- Middle piece of a coupling that turns an encoder from a motor shaft. The encoder resolves 17 bits a turn, so any backlash shows.
- Both shaft ends are 10 mm across, and their faces lie 2.3 mm apart. Each has a slot 4 mm wide and 2.7 mm deep across its face; the two slots stand at 90°.
- The axes may be slightly offset, and heat moves the faces by about 0.1 mm.
- Tongue and slot widths may scatter by 0.05 mm together.
- Torque is only the drag of two small bearings and a glass disc, at up to 5,000 rpm.
- It runs greased, at 85 to 100 °C by estimate, in a bore of 12 mm.
- 20,000 a year.

Backlash is the enemy here, and a plain tongue that slides freely always has some. So each tongue is split into a stiff rib, 1.6 mm thick, and a leaf of 1 mm that leans by 8°. Across both it measures 4.07 mm in a 4 mm slot. The leaf bears at its crest only and holds the rib against the other flank. With 0.05 mm of scatter, 0.02 mm of spring is left.

- PPSU keeps its stiffness at 100 °C, and a plain two-part mould forms the blank. In the blank the leaf's outer flank stands upright, since its lean would be an undercut of 0.34 mm, and the outer flanks of rib and leaf carry 0.15 mm of stock. The tongues' flanks are then milled to the drawn shape, which gives the leaf its lean; moulding alone won't hold the fit either.
- The disc is 10 mm across and 1.6 thick. It leaves 0.35 mm to each shaft face, more than the 0.1 mm of heat growth.
- The tongues are 8.8 mm long and lie crosswise on the two faces, so each slides along its slot to take up offset. A lead-in on rib and leaf lets them enter.

CAD program (CadQuery, mm):

```python
"""Slider. The Oldham coupling's middle, greased. Each leaf bears with its crest only, and holds its rib against the slot's other flank;
0.05 of scatter in tongue and slot still leaves it sprung."""

from math import radians, tan
import cadquery as cq

COUPLING_D = 10
TONGUE_W = 4
TONGUE_GRIP = 0.07
SLOT_DEPTH = 2.7
SLIDER_T = 1.6
TONGUE_RIB_T, LEAF_T, LEAF_LEAN = 1.6, 1, 8


def slope(depth, draft):
    return depth * tan(radians(draft))


LEAF_CREST = SLOT_DEPTH - 0.3  # above the slider's face
stock = 0

flank, lead, lean = (TONGUE_W + TONGUE_GRIP) / 2, SLOT_DEPTH - LEAF_CREST, slope(LEAF_CREST, LEAF_LEAN)
rib_inside, leaf_root = flank - TONGUE_RIB_T, flank - lean - LEAF_T
rib = [(-rib_inside, 0), (-flank - stock, 0), (-flank - stock, LEAF_CREST - stock), (lead - flank, SLOT_DEPTH), (-rib_inside - slope(SLOT_DEPTH, 1), SLOT_DEPTH)]
leaf = [(leaf_root, 0), (flank + stock if stock else flank - lean, 0), (flank + stock, LEAF_CREST - stock), (flank - lead, SLOT_DEPTH),
        (leaf_root + slope(SLOT_DEPTH, LEAF_LEAN), SLOT_DEPTH)]

slider = cq.Workplane("XY").circle(COUPLING_D / 2).extrude(SLIDER_T)
for part in (rib, leaf):
    upper = cq.Workplane("XZ").polyline([(x, SLIDER_T + z) for x, z in part]).close().extrude(COUPLING_D / 2 - 0.6, both=True)
    lower = cq.Workplane("YZ").polyline([(y, -z) for y, z in part]).close().extrude(COUPLING_D / 2 - 0.6, both=True)
    slider = slider.union(upper).union(lower)

result = slider
```
